To sense a sample's heat through the floor of a removable cassette, a thermal cut-out (7 x 15 x 3.5 mm) and a thermistor (3.6 x 15 x 2.4 mm) must be held up against that floor with about 1 N, at up to 60 °C and among drips of salt buffer. With y rearward from the cassette's middle and z up from the floor's underside, the sample extends to y 67.5, and a channel 21 mm wide runs under the floor from y 0 to the rear edge at y 96.5, which arrives first when the cassette slides in. The support is a boss behind the bay, its rear face at y 115.5 with a 2.4 mm pilot at z 4.5, reached through a window 13.4 mm wide from z -7 to 0.4 between y 103 and 109; another cassette's lid lies at z -9.7, and 3,000 sensor holders are needed a year.

A long, soft spring keeps its force nearly constant when the floor's height varies, so sensors and spring are combined in one strip. It is laser cut and bent from 0.8 mm stainless 301, which is springy and withstands the buffer.

The strip is 13 mm wide. The sensors side by side take 11.8 mm, and the window then holds the strip straight with 0.2 mm a side. Its flat shoe is 18 mm long for the 15 mm sensors, which are bonded beneath, and lies under the sample.

From the shoe's middle to the foot the arm is 92 mm long. At 1 N it bends by 92.4³ / (3 x 190,000 x 0.555) = 2.5 mm, so the foot is bent further than its fitted shape shows. Across the 3.2 mm screw hole the stress is 1 x 92.4 / (9.8 x 0.8² / 6) = 88 MPa, low for spring steel.

The nose slopes down at 25°, so the arriving cassette presses the leaf down instead of butting against it. Bends have an inner radius of 3.2 mm, four thicknesses, since hard 301 cracks in tight ones.

The part in OpenSCAD (millimetres):

```openscad
// Sensor leaf, in its fitted shape. y is measured from the cassette's middle;
// z = 0 lies 4.5 mm below the underside of the cassette's floor.

$fn = 96;

WALL = 3;
TRAY_FLOOR = 7.5;
LEAF_W = 13;
LEAF_T = 0.8;
LEAF_BEND = 3.2;
LEAF_FOOT = 115.5;
LEAF_SCREW_Z = 9;
SHOE_Z = TRAY_FLOOR - WALL - LEAF_T / 2;
LEAF = [
    [4, -0.5],                                      // nose
    [14, SHOE_Z],                                   // shoe
    [33, SHOE_Z],
    [LEAF_FOOT + LEAF_T / 2, 1.2],                  // arm
    [LEAF_FOOT + LEAF_T / 2, LEAF_SCREW_Z + 5]      // foot
];

function unit(v) = v / norm(v);
function heading(v) = atan2(v[1], v[0]);
function left(angle) = [-sin(angle), cos(angle)];

// One side of the sheet: the line through points, its corners rounded
// at radius, moved to the left by shift.
function side(points, radius, shift) =
    let (last = len(points) - 1)
    [
        points[0] + shift * left(heading(points[1] - points[0])),
        for (i = [1 : last - 1])
            let (
                u = unit(points[i] - points[i - 1]),
                v = unit(points[i + 1] - points[i]),
                turn = atan2(cross(u, v), u * v),
                centre = points[i] + unit(v - u) * radius / cos(turn / 2),
                steps = ceil(abs(turn) * $fn / 360)
            )
            for (k = [0 : steps])
                centre + (shift - sign(turn) * radius) * left(heading(u) + turn * k / steps),
        points[last] + shift * left(heading(points[last] - points[last - 1]))
    ];

// Sheet along the middle line points (y, z), bent at an inner radius.
module bent(points, thickness, width, inner) {
    radius = inner + thickness / 2;
    upper = side(points, radius, thickness / 2);
    lower = side(points, radius, -thickness / 2);
    rotate([90, 0, 90])
        linear_extrude(height = width, center = true)
            polygon(concat(lower, [for (i = [len(upper) - 1 : -1 : 0]) upper[i]]));
}

difference() {
    bent(LEAF, LEAF_T, LEAF_W, LEAF_BEND);
    translate([0, LEAF_FOOT, LEAF_SCREW_Z])
        rotate([90, 0, 0])
            cylinder(r = 1.6, h = 4 * LEAF_T, center = true);
}
```
